A carabiner's gate is closed by a coil spring inside it, and this piece carries the spring's force to the frame. Measure from the gate's pivot, with x along the shut gate and negative y toward the inside. The frame has a notch of 0.6 mm radius centred at x = −0.4, y = −3.0 mm, in which the piece rocks. The spring's near end lies on the gate's axis at x = 7.5 mm; the coil is 3.5 mm outside and 2.1 mm inside, in a 3.7 mm bore. The way in from the notch is a slot in the gate, 2.35 mm wide, which ends at x = 7.4 mm on the axis and further out on the inner side. As the gate opens, the piece turns 51 degrees in its notch and the force rises from 17 to 42 N. It sees damp and about 11,000 openings. The yearly need is 50,000.

The force has to step 3 mm sideways, from the notch to the gate's axis, through a narrow slot. A joggled steel strip does that, and a progressive die makes it quickly.

The strip is 0.6 mm thick and 2 mm wide, to pass the slot. A 4.5 mm leg runs outside the gate, with the corners of its end seated in the notch. Two 80 degree bends of 1.2 mm mean radius then bring it in to the axis.

The bends lie up to about 1.5 mm off the line of force. With about 44 N along that line, the stress is 44 × 1.5/0.12, or some 550 MPa. Soft C45 would yield, so the piece is hardened, then tumbled and nickel plated against damp.

Shoulders 3.1 mm wide carry the coil's end. A peg 1.8 mm wide and 3 mm long rides inside the coil and keeps the shoulders off the bore.

The part in CadQuery (millimetres):

```python
"""Pusher. A leg outside the gate, a joggle in through its slot, and shoulders and a peg for the spring."""

from math import cos, radians, sin
import cadquery as cq

TONGUE_R = 2.4
NOTCH_X = -0.4
NOTCH_R = 0.6
PUSHER_T, PUSHER_W, PUSHER_LEG = 0.6, 2, 4.5
PUSHER_BEND, PUSHER_ANGLE = 1.2, 80
SHOULDER_W, SHOULDER_L, PEG_W, PEG_L = 3.1, 1.2, 1.8, 3  # the peg rides in the coil, so the shoulders stay off the bore
COIL_X = 7.5
HEEL = cq.Vector(NOTCH_X, -TONGUE_R - NOTCH_R)
HEEL_BACK = (NOTCH_R**2 - PUSHER_T**2 / 4) ** 0.5
PUSHER_WEB = (-HEEL.y - 2 * PUSHER_BEND * (1 - cos(radians(PUSHER_ANGLE)))) / sin(radians(PUSHER_ANGLE))

PUSHER_START = HEEL - cq.Vector(HEEL_BACK, 0)
BEND_STEP = (PUSHER_BEND * sin(radians(PUSHER_ANGLE)), PUSHER_BEND * (1 - cos(radians(PUSHER_ANGLE))))

path = (
    cq.Workplane("XY")
    .moveTo(PUSHER_START.x, PUSHER_START.y)
    .hLine(PUSHER_LEG)
    .tangentArcPoint(BEND_STEP)
    .polarLine(PUSHER_WEB, PUSHER_ANGLE)
    .tangentArcPoint(BEND_STEP)
    .hLine(1)
    .wire()
)
strip = cq.Workplane("YZ", origin=PUSHER_START.toTuple()).rect(PUSHER_T, PUSHER_W).sweep(path)

shoulders = (
    cq.Workplane("XY")
    .box(SHOULDER_L, PUSHER_T, SHOULDER_W)
    .edges("|Y")
    .fillet(PUSHER_T / 2)
    .translate((COIL_X - SHOULDER_L / 2, 0, 0))
)
peg = cq.Workplane("XY", origin=(COIL_X, 0, 0)).box(PEG_L, PUSHER_T, PEG_W, centered=(False, True, True))

result = strip.union(shoulders).union(peg)
```
